A take-out robot stands on the fixed platen of an injection press, and this part joins its welded steel pedestal to the platen. Measured from the part's centre, the platen has eight M16 threads at 42 mm to each side, and at 252 and 302 mm toward each end. The pedestal's two upright sides are 8 mm thick, with outer faces 130 mm apart, and stand on the part from 242 mm on the near side to 189 mm on the far side. They are welded on before the part meets the platen. The platen offers a strip 150 x 720 mm. In a crash into the cross axis's end stop, up to about 4.5 kN m tips the robot across the strip's width. Indoor use; 150 a year.

The crash sets the thickness. The part tips over its long edge, 107 mm from the far row of bolts, so that row holds 4.5 kN m / 0.107 m = 42 kN. If half goes to the far end and the nearer bolt there takes it, 21 kN bends the plate between the sides' end and the first bolt, 63 mm on. In half the width that gives 21,000 x 63 / (65 x 25² / 6) = 195 MPa at 25 mm, under S235's yield; at 20 mm it would be over 300 MPa.

Flat bar, 130 mm wide, is sawn to 650 mm. Its edges lie flush with the sides. Welding bends it, so the underside keeps 3 mm of stock and is faced afterwards.

A relief 260 mm long and 8 mm deep leaves two lands under the bolts, so a high spot in the middle of the platen can't rock the robot. The 17.5 mm holes lie beyond the ends of the sides, where a spanner reaches them.

The part in CadQuery (millimetres):

```python
"""Base plate."""

import cadquery as cq

BASE_W, BASE_L, BASE_T = 130, 650, 25
RELIEF_Y, RELIEF_DEPTH = (-160, 100), 8
ANCHOR_D, ANCHOR_X, ANCHOR_Y = 17.5, 42, (252, 302)  # for M16 bolts into the press's platen

relief = (
    cq.Workplane("XY")
    .center(0, sum(RELIEF_Y) / 2)
    .box(BASE_W, RELIEF_Y[1] - RELIEF_Y[0], RELIEF_DEPTH, centered=(True, True, False))
)

result = (
    cq.Workplane("XY")
    .box(BASE_W, BASE_L, BASE_T, centered=(True, True, False))
    .cut(relief)
    .faces(">Z")
    .workplane(origin=(0, 0, BASE_T))
    .pushPoints([(a * ANCHOR_X, b * y) for a in (-1, 1) for b in (-1, 1) for y in ANCHOR_Y])
    .hole(ANCHOR_D)
)
```
